Please design the loose pan that lies under the burn pot of a pellet stove and catches the ash that spills over its rim. The owner draws it out of the cold stove by hand, about once a week, and tips it out. A 15 kg sack leaves roughly a quarter of a litre of ash. Embers may fall in.

Datum: x from the stove's middle, y rearward from the door's face, z up from the firebox floor, on which the pan stands.

- Side linings: inner faces at x = ±108.8.
- Front wall: inner face at y = 35. Its opening is 215 mm wide up to z = 12 and 232 mm wide above.
- Rear lining: y = 210.8.
- Pot holder: its lowest edge is at z = 41, from y = 94 rearward, within x = ±64.

Yearly need: 3,000, one per stove.

The pan has to slide out under the pot holder and through the narrow foot of the opening. I make it 210 mm wide, which leaves 2.5 mm each side in the 215 mm opening. It is 165 mm deep from front to rear, about 5 mm short of the walls at each end. The 36 mm walls pass 5 mm under the holder.

Inside that is 208 × 163 × 35 mm, or 1.2 litres, enough for more than four sacks.

It is one piece of 1 mm DC01, laser cut, with four edges folded up, and painted for heat. There is no separate handle; the front wall is the grip. The hand pulls on its cut top edge, so all edges must be deburred before painting.

The walls stop short of the corners so that each folds freely. This leaves slits of about 1.4 mm, through which a little fine ash can escape. I accept that, because it falls on the firebox floor and is brushed out.

The part in FreeCAD (millimetres):

```python
"""Ash pan. The origin is the middle of its underside, which stands at y = 123.5 from the door's face.
FLOOR_Z and HOLDER_Z are heights above the room's floor."""

import math

import FreeCAD as App
import Part
from FreeCAD import Vector

SKIN = 1
PLATE = 2
BODY_Y = 33
FIRE_Y = 212
FLOOR_Z = 247
ASH_HALF = 105
HOLDER_Z = (290, 384)
INNER_Y = BODY_Y + PLATE


def fold(a, b, deep, t):
    """Channel of sheet t thick, 2a wide outside and deep high, running b each way from the XZ plane. Corners are bent to t inside."""
    c = a - 2 * t
    edges = []
    for r in (2 * t, t):
        k = r * math.sqrt(0.5)
        left = Vector(-c - r, -b, 2 * t)
        left_foot = Vector(-c, -b, 2 * t - r)
        right_foot = Vector(c, -b, 2 * t - r)
        right = Vector(c + r, -b, 2 * t)
        edges += [
            Part.LineSegment(Vector(-c - r, -b, deep), left).toShape(),
            Part.Arc(left, Vector(-c - k, -b, 2 * t - k), left_foot).toShape(),
            Part.LineSegment(left_foot, right_foot).toShape(),
            Part.Arc(right_foot, Vector(c + k, -b, 2 * t - k), right).toShape(),
            Part.LineSegment(right, Vector(c + r, -b, deep)).toShape(),
        ]
    for x in (-a, a - t):
        edges.append(
            Part.LineSegment(Vector(x, -b, deep), Vector(x + t, -b, deep)).toShape()
        )
    profile = Part.Wire(Part.sortEdges(edges)[0])
    return Part.Face(profile).extrude(Vector(0, 2 * b, 0))


w = 2 * ASH_HALF
h = FIRE_Y - INNER_Y - 12
deep = HOLDER_Z[0] - FLOOR_Z - 7
t = SKIN

sides = fold(w / 2, h / 2 - 2 * t, deep, t)
ends = fold(h / 2, w / 2 - 2 * t, deep, t).rotated(Vector(0, 0, 0), Vector(0, 0, 1), 90)

result = sides.fuse(ends).removeSplitter()
Part.show(result)
```
